In an air distributor two of these shoes slide against the inside of a turning drum and join a passing 3.5 mm duct to a switched line, at up to 8 bar, without ever linking the duct to the line and the room outside at once. One runs in a 36 mm bore and one in a 37 mm bore; each sits in the fixed core, in a 7 mm hole whose mouth lies 2.8 mm behind the drum's surface, on a coil spring (6.3 mm wide, 5.5 mm long, 18 N) that pushes it up to 4 mm out while the drum is off, when it must not lose its seal. Beside the hole, 4.05 mm from its middle along the drum's axis, stands a wall of the core. The shoes run dry and should bear 1 mm of wear; 300 a year.

Dry sliding at 8 bar suits carbon-filled PTFE. The shoe is turned from rod, and its face is then milled to an 18 mm radius in one set-up with the flats. In the 37 mm bore that face first bears along its middle; the difference at the edge is about 0.02 mm and wears in.

The head is 10 mm wide with a 2.5 mm bore. That leaves a land of 3.75 mm in the running direction, wider than the 3.5 mm duct, so the duct is always shut before it opens to the other side.

A curved face must not twist. Two flats, 8 mm across, leave 0.05 mm to the core's wall and, with the neck's own play, hold it within 2°.

The 7 mm neck has 38 mm² against 70 mm² of face. As pressure under the face falls off towards its edge, the two nearly balance, and the spring does the pressing. The neck is 6 mm long, so its O-ring just stays in the hole with the drum off.

CAD program (FreeCAD, mm):

```python
"""Valve shoe. Covers one passing duct of the drum at a time and joins it to a switched line.
Its sealed neck has half the face's area, which balances the air from either side; the spring follows 1 mm of wear.
Z runs from the neck's foot towards the drum's surface, Y along the drum's axis."""

import FreeCAD as App
import Part
from FreeCAD import Vector


def groove(r, z, width, floor):
    """Four corners of a ring groove, upward."""
    return [(r, z - width / 2), (floor, z - width / 2), (floor, z + width / 2), (r, z + width / 2)]


DRUM_BORES = (18.5, 18, 17.5)  # radii of the drum's bore, upward: the shoes run in the first two
SHOE_D, SHOE_NECK_D, SHOE_BORE, SHOE_H, SHOE_HEAD = 10, 7, 2.5, 8.5, 2.5  # with the drum off and the spring slack, the neck's seal is still in its bore
SHOE_FLAT = 4
SMALL_GROOVE, SMALL_DEPTH = 1.3, 0.8  # radial gland for a 1 mm cord

SHOE_R, SHOE_GLAND = DRUM_BORES[1], (1.25, SMALL_GROOVE, SHOE_NECK_D / 2 - SMALL_DEPTH)
SHOE_TOP = SHOE_H + 1  # turned over-long, the drum's radius then trims it to SHOE_H
SHOE_SECTION = [(SHOE_BORE / 2, 0), (SHOE_NECK_D / 2 - 0.05, 0), *groove(SHOE_NECK_D / 2 - 0.05, *SHOE_GLAND), (SHOE_NECK_D / 2 - 0.05, SHOE_H - SHOE_HEAD),
                (SHOE_D / 2, SHOE_H - SHOE_HEAD), (SHOE_D / 2, SHOE_TOP), (SHOE_BORE / 2, SHOE_TOP)]

points = [Vector(0, r, z) for r, z in SHOE_SECTION]
section = Part.Face(Part.makePolygon(points + points[:1]))
turned = section.revolve(Vector(0, 0, 0), Vector(0, 0, 1), 360)

# disc along the drum's axis: its rim shapes the face, its ends the two flats
disc = Part.makeCylinder(SHOE_R, 2 * SHOE_FLAT)
disc.Placement = App.Placement(Vector(0, SHOE_FLAT, SHOE_H - SHOE_R), App.Rotation(Vector(1, 0, 0), 90))

result = turned.common(disc).removeSplitter()
Part.show(result)
```
